Steel must not hit steel when an air piston reaches its stop. This soft piece sits on the tip of an M10 x 1 stop screw and takes the blow.

The screw's tip has a blind hole, 4.5 mm wide and 3 mm deep, to hold the piece. Screw and piece together are fitted through the cover's M10 x 1 thread, whose core is 9 mm. In the outermost setting the piece stands partly in a pocket 11 mm wide.

The piston's flat face arrives at 69 mm/s with 0.05 J of moving load behind it, while air keeps pushing with 346 N at 5 bar; expect a peak near 880 N. At 10 bar it rests on the piece with 693 N, and the same blow peaks near 1500 N. The set angle depends on how far the piece gives, so that should stay near 0.2 mm at 346 N. Millions of blows, some oil and water. 10,000 a year.

Soft rubber would give far more than 0.2 mm at 346 N and the set angle would wander, so I choose a hard polyurethane, TPU of 55 Shore D, injection moulded.

The head is 8.5 mm across, the most that passes a 9 mm thread core with some play, and 3 mm thick. Resting at 10 bar it carries 693 N on about 53 mm², or 13 MPa; the peak blow makes that 17 MPa at 5 bar and 28 MPa at 10 bar. Its give and its life under repeated blows are to be tested, at 10 bar too.

The stem is 4.7 mm thick for a 4.5 mm hole and 2.7 mm long for 3 mm of depth: squeezed thinner it grows longer and fills the hole, so it grips without glue. A 1.5 mm hole through the middle lets out the air that would otherwise push the stem back. The head tapers 1.5 degrees toward the piston, so it leaves the mould, which parts at the head's back.

CAD program (build123d, mm):

```python
"""Cushion pad. The head's back lies at z = 0, the stem points up."""

from math import radians, tan
from build123d import *

EDGE = 0.3
DRAFT = 1.5
PAD_D, PAD_T = 8.5, 3  # the head covers the bolt's tip, so that steel never meets steel, and passes the thread
PAD_STEM_D = 4.7
PAD_STEM_L = 2.7
PAD_HOLE_D = 1.5  # lets out the air behind the stem


def turned_section(corners):
    """Half section about z through the corners (diameter, z), or (diameter, z, chamfer)."""
    with BuildSketch(Plane.XZ) as section:
        Polygon(*[(d / 2, z) for d, z, *_ in corners], align=None)
        for d, z, size in (corner for corner in corners if len(corner) == 3):
            chamfer(section.vertices().sort_by_distance((d / 2, z, 0))[0], size)
    return section.sketch


section = turned_section([
    (PAD_HOLE_D, -PAD_T), (PAD_D - 2 * PAD_T * tan(radians(DRAFT)), -PAD_T), (PAD_D, 0), (PAD_STEM_D, 0),
    (PAD_STEM_D, PAD_STEM_L, EDGE), (PAD_HOLE_D, PAD_STEM_L)])
with BuildPart() as pad:
    revolve(section, Axis.Z)

result = pad.part
```
